Behind its bumper, a round floor robot has a bare ledge round the lid. This piece covers it and completes the raised rim. Datum: floor at the robot's centre; y ahead, z up; angles from +x.

- Ledge: flat, at z 60 mm, 1.6 mm thick, outer radius 113.3 mm. It has 2.2 mm holes at radius 108 mm, at −5, −60, −90, −120 and −175 degrees. Under the holes 5 mm is free, in the room that holds the electrics.
- Lid: radius 98 mm, edge at z 64 mm. The rim is level with it, 3 mm away, and reaches radius 115 mm.
- Ends: at y 11.5 mm on radius 115 mm, with edges that run 19 degrees forward as they go inward.
- Permanent fixing, no visible screws, white, wiped with wet cloths.
- 200,000 a year; the mould opens straight.

Nothing loads this arc except a hand, so its looks and its fit decide the design. It is an ABS moulding, 14 mm wide and 4 mm high, cemented to the ledge.

I core it out from below to a 1.3 mm wall, the ends included. That avoids the sink marks of a solid bar on the top face and keeps the long arc from pulling itself out of shape as it cools. The pegs are 1.7 mm thick where they join the roof, so faint marks can still show above them; a fine texture on the top face hides these. The underside is flat, which gives a simple parting line, hidden where the trim overhangs the shell by 1.8 mm.

The top edges are rounded, 0.8 mm outside and 0.5 mm inside. Five pegs reach 2.2 mm below the underside, through the ledge. At 1.5 mm in holes of 2.2 mm they place the arc but allow for unequal shrinkage between two large parts.

Two details keep water out and let the moulding leave its core:

- The outer wall misses the ledge by 0.45 mm. It takes no cement, and alone it would let water through the slot into the hollow and on through the peg holes to the electrics. So a rib runs from the roof down to the ledge, which it meets at radius 111 to 111.7 mm, along the whole arc and into both end walls. It must be cemented without a break, as must the inner wall and the ends. At the roof it is 0.8 mm thick, about 0.6 of the wall there, so that any mark above it stays faint enough for the texture to hide.
- The hollow's end faces lean 3 degrees, parallel to the outer end faces, with 1.3 mm of wall between. At each end the mouth so reaches 0.14 mm beyond the roof, and the core draws straight out. With the opposite lean the mouth would be as much too short, and the moulding would catch.

CAD program (build123d, mm):

```python
"""Rear trim."""

import math
from build123d import *

WALL = 1.6
DRAFT = 1
RIM_R, RIM_IN_R, TOP_Z, RIM_H = 115, 101, 64, 4
RIM_WALL = 1.3  # the roof, the side walls and the ends
RIB_R, RIB_T = 111, 0.7  # the rib's inner radius and thickness, where it meets the ledge
LEDGE_Z = TOP_Z - RIM_H
NOTCH_REAR_Y = 11.5
NOTCH_ANGLE = 19
NOTCH_DRAFT = 3
PEG_R = 108
PEG_D = 1.5
TRIM_PEGS = (-5, -60, -90, -120, -175)
LOW = (Align.CENTER, Align.CENTER, Align.MIN)


def lean(height, angle=DRAFT):
    """How far a drafted wall leans over a height."""
    return abs(height) * math.tan(math.radians(angle))


def polar(r, angle):
    return r * math.cos(math.radians(angle)), r * math.sin(math.radians(angle))


def turned(points, mode=Mode.ADD, rounds=()):
    """Revolves a profile of (r, z) about Z; rounds: (corner's index, radius)."""
    with BuildSketch(Plane.XZ, mode=Mode.PRIVATE) as profile:
        Polygon(*points, align=None)
        for k, radius in rounds:
            fillet(profile.vertices().sort_by_distance((*points[k], 0))[0], radius)
    return revolve(profile.sketch, Axis.Z, mode=mode)


def bosses(places, d, root, tip, mode=Mode.ADD, draft=DRAFT):
    """Drafted posts of diameter d at their tips; subtracted, they are cored holes."""
    radii = (d / 2 + lean(tip - root, draft), d / 2)
    with Locations(*[(x, y, min(root, tip)) for x, y in places]):
        return Cone(*(radii if tip > root else radii[::-1]), abs(tip - root), align=LOW, mode=mode)


def rim_sector(y, side, inset=0.0):
    """All that lies ahead of (side 1) or behind (side -1) the notches' edges, which meet the rim's outside at y."""
    far, slope = RIM_R + 15, math.tan(math.radians(NOTCH_ANGLE))
    apex = y + math.sqrt(RIM_R ** 2 - y ** 2) * slope + side * inset
    with BuildSketch(Plane.XY.offset(TOP_Z + 1), mode=Mode.PRIVATE) as plan:
        Polygon(*[(-far, apex - far * slope), (0, apex), (far, apex - far * slope), (far, side * far), (-far, side * far)][::side], align=None)
    return Solid.extrude(plan.sketch.face(), (0, -side * lean(TOP_Z, NOTCH_DRAFT), -TOP_Z))


def rim_room():
    """The hollow under bumper and trim."""
    inner, outer, top = RIM_IN_R + RIM_WALL, RIM_R - RIM_WALL, TOP_Z - RIM_WALL
    return turned([(inner - lean(top - LEDGE_Z), LEDGE_Z), (outer + lean(top - LEDGE_Z), LEDGE_Z), (outer, top), (inner, top)], Mode.PRIVATE)


with BuildPart() as hollow:
    add(rim_room())
    # its end faces are parallel to the outer ones
    add(rim_sector(NOTCH_REAR_Y, -1, RIM_WALL / math.cos(math.radians(NOTCH_ANGLE))), mode=Mode.INTERSECT)
    # spares a rib that is cemented to the ledge, since the outer wall stands outside it
    roof, more = TOP_Z - RIM_WALL, lean(RIM_H - RIM_WALL)
    turned([(RIB_R, LEDGE_Z), (RIB_R + RIB_T, LEDGE_Z), (RIB_R + RIB_T + more, roof), (RIB_R - more, roof)], Mode.SUBTRACT)

with BuildPart() as trim:
    turned([(RIM_IN_R - lean(RIM_H), LEDGE_Z), (RIM_R + lean(RIM_H), LEDGE_Z), (RIM_R, TOP_Z), (RIM_IN_R, TOP_Z)], rounds=[(2, 0.8), (3, 0.5)])
    add(rim_sector(NOTCH_REAR_Y, -1), mode=Mode.INTERSECT)
    add(hollow.part, mode=Mode.SUBTRACT)
    bosses([polar(PEG_R, a) for a in TRIM_PEGS], PEG_D, TOP_Z - RIM_WALL, LEDGE_Z - WALL - 0.6)

result = trim.part
```
